Each flat layer of a refrigerator's condenser has nine parallel steel tubes, 4.76 mm across, with axes 22 mm apart, 176 mm from first to last. This part carries heat from them into the fan's air and holds them at their spacing. It crosses all nine at right angles, with a twin directly opposite on the other face. Metal runs about 12 K above the air, at roughly 40 W/m²K. Neighbours along the tubes stand 7 or 9 mm away, and lint needs 5 mm clear between them. In places a rubber mount's pocket, 9 mm wide and centred on an outer tube, straddles the pair. Fitters handle the layer's edges bare-handed. With 262 to a coil, the yearly need is 52.4 million.

At 52 million a year this has to be plain wire, straightened from coil and sheared. Mild steel welds directly to the tubes, and twins on opposite faces balance the electrodes.

The diameter is 1.4 mm. At the 7 mm spacing that leaves 5.6 mm clear for lint. A pair measures about 7.5 mm over the tube, so it enters the 9 mm pocket with some 0.75 mm a side. The farthest point is 11 mm from a weld; with steel at 50 W/mK the wire still works at about 92% of its surface.

A straight sheared end would stick out at the layer's edge. Each end is therefore turned 80° round the outer tube, by an edge die after welding. The twins' ends stop about 0.75 mm apart.

The model, in CadQuery:

```python
"""Fin wire."""

import math

import cadquery as cq

TUBE_D = 4.76
BEND_R = 11
PASS_PITCH = 2 * BEND_R  # between tube axes; a bend of this radius joins each tube to the next
PASSES = 9
FIN_D = 1.4
FIN_R = (TUBE_D + FIN_D) / 2
FIN_WRAP = 80  # degrees; the sheared ends are turned in over the outer passes, away from the fitter's hands


def fin_path(passes):
    """Along Z across so many passes, which lie toward -X."""
    z = (passes - 1) * PASS_PITCH / 2
    wrap = math.radians(FIN_WRAP)
    end_x, end_z = FIN_R * (math.cos(wrap) - 1), FIN_R * math.sin(wrap)
    mid_x, mid_z = FIN_R * (math.cos(wrap / 2) - 1), FIN_R * math.sin(wrap / 2)
    return (
        cq.Workplane("XZ")
        .moveTo(end_x, -z - end_z)
        .threePointArc((mid_x, -z - mid_z), (0, -z))
        .lineTo(0, z)
        .threePointArc((mid_x, z + mid_z), (end_x, z + end_z))
        .wire()
    )


path = fin_path(PASSES)
start = path.val().startPoint()
direction = path.val().tangentAt(0)

result = (
    cq.Workplane(cq.Plane(origin=start, xDir=(0, 1, 0), normal=direction))
    .circle(FIN_D / 2)
    .sweep(path)
)
```
